- Grips the two ends of an open GT2 belt, which meet under it, and presses them against a flat metal face.
- Belt: 6 mm wide, teeth 0.75 mm high at 2 mm pitch, facing the clamp.
- The flat face is 30 mm long. It has four M3 threads on 22 × 9.6 mm, the 22 along the belt and the pattern centred on it.
- M3 × 8 screws; at least 4 mm of each must reach the thread beyond a belt back of 0.6 mm.
- Pull: 70 N at a stalled motor, either way.
- A driver reaches the screws from the clamp's outer side only.
- 800 a year, two in each machine.

Friction alone would depend on how hard someone turns four small screws, so the clamp holds the belt by its teeth. Grooves at 2 mm pitch run across it from end to end. Each belt end gets 15 mm, or seven teeth, and 70 N comes to 10 N a tooth.

The grooves are 0.8 mm deep for 0.75 mm teeth. The lands between them therefore press on the belt before the tooth tips touch bottom.

The plate is 3 mm thick, leaving 2.2 mm behind the grooves and 4.4 mm of screw for the thread. Between the two rows of screws there is 6.6 mm, so the 6 mm belt passes with 0.3 mm each side and is guided by them.

It is sawn from 15.875 mm flat bar of 6061-T6, whose width is used as it comes. Then it is grooved, and drilled from the plain side.

CAD program (build123d, mm):

```python
"""Belt clamp."""

from math import hypot
from build123d import *

CLEAR = {3: 3.4, 4: 4.5, 5: 5.5}  # ISO 273, medium


def grid(wide, deep, x=0, y=0):
    """The four corners of a hole pattern."""
    return [(x + i * wide / 2, y + j * deep / 2) for i in (-1, 1) for j in (-1, 1)]


ANCHOR_L = 30
CLAMP_W = 15.875
CLAMP_T = 3
CLAMP_HOLES = (22, 9.6)
GROOVE_W, GROOVE_DEPTH, TOOTH_PITCH = 1.191, 0.8, 2  # for GT2 teeth, 0.75 high
GROOVES = ANCHOR_L // TOOTH_PITCH + 1


def outline(*corners):
    """A polygon of corners (u, v) or (u, v, radius)."""
    with BuildSketch() as shape:
        Polygon(*[c[:2] for c in corners], align=None)
        for u, v, radius in (c for c in corners if len(c) > 2):
            fillet(min(shape.vertices(), key=lambda p: hypot(p.X - u, p.Y - v)), radius)
    return shape.sketch


def panel(u0, u1, v0, v1, r=0):
    """A rectangle by its edges."""
    return outline(*[(u, v, r) if r else (u, v) for u, v in ((u0, v0), (u1, v0), (u1, v1), (u0, v1))])


def centred(wide, high, r=0, u=0, v=0):
    """A rectangle by its middle."""
    return panel(u - wide / 2, u + wide / 2, v - high / 2, v + high / 2, r)


def circles(d, places=((0, 0),)):
    with BuildSketch() as shape:
        with Locations(*places):
            Circle(d / 2)
    return shape.sketch


with BuildPart() as clamp:
    extrude(centred(ANCHOR_L, CLAMP_W), CLAMP_T)
    with BuildSketch():
        with GridLocations(TOOTH_PITCH, 0, GROOVES, 1):
            Rectangle(GROOVE_W, CLAMP_W)
    extrude(amount=GROOVE_DEPTH, mode=Mode.SUBTRACT)
    extrude(circles(CLEAR[3], grid(*CLAMP_HOLES)), CLAMP_T, mode=Mode.SUBTRACT)

result = clamp.part
```
